Where a folding stay meets a desk's flap, something must hold its lower pivot without spoiling the writing surface. The pivot's axis lies 7 mm above the face of an 18 mm plywood flap, and the part's middle plane stands 8.7 mm in from the flap's finished end. A 4 mm rivet shank will be set in the part. With the flap level the stay pulls with about 300 N, upward and back toward the hinge at 45 degrees. The flap may be slotted up to 12 mm deep, and 3 mm wood screws can be driven into it from its end. Two are used per desk, 600 a year.

A plate screwed down on the face would put its screws in straight withdrawal, and take up writing space. I let a flat blade into the flap instead and pin it with two screws driven across it from the end, so that the pull loads them in shear.

Only a round eye, 13 mm across, stands above the face. The blade below is 33 mm long and 12 mm deep, with two 3.4 mm holes 7 mm below the face and 20 mm apart. One lies under the eye, the other farther from the hinge. Followed down at 45 degrees, the line of pull crosses the level of the screws 14 mm ahead of the eye, so it falls between them. Both hold, and the blade doesn't try to turn out of its slot.

Brass sheet of 3.04 mm gives the rivet a firm seat. The piece is flat, so laser cutting finishes its outline and all three holes, and only tumbling and polishing follow.

CAD program (CadQuery, mm):

```python
"""Stay bracket."""

import cadquery as cq

STAY_LIFT = 7
ARM_T, ARM_W = 3.04, 13
TAIL_R = 2
RIVET_HOLE = 4.1
BLADE_IN = 12
BLADE_DROP = 7
BLADE_PITCH = 20
SCREW_CLEAR = 3.4


BRACKET_HOLES = [(0, STAY_LIFT, RIVET_HOLE), (0, -BLADE_DROP, SCREW_CLEAR), (-BLADE_PITCH, -BLADE_DROP, SCREW_CLEAR)]


def bracket_outline():
    """y = 0 is the flap's face: only the round eye stands above it, and the stay pulls between the two screws."""
    return (
        cq.Workplane("XY")
        .moveTo(ARM_W / 2, STAY_LIFT)
        .threePointArc((0, STAY_LIFT + ARM_W / 2), (-ARM_W / 2, STAY_LIFT))
        .lineTo(-ARM_W / 2, 0)
        .lineTo(-BLADE_PITCH - ARM_W / 2, 0)
        .lineTo(-BLADE_PITCH - ARM_W / 2, -BLADE_IN)
        .lineTo(ARM_W / 2, -BLADE_IN)
        .close()
    )


part = (
    bracket_outline()
    .extrude(ARM_T / 2, both=True)
    .edges("|Z")
    .edges(cq.selectors.NearestToPointSelector((-ARM_W / 2, 0, 0)))
    .fillet(TAIL_R)
)
for x, y, d in BRACKET_HOLES:
    part = part.faces(">Z").workplane(origin=(0, 0, 0)).pushPoints([(x, y)]).hole(d)

result = part
```
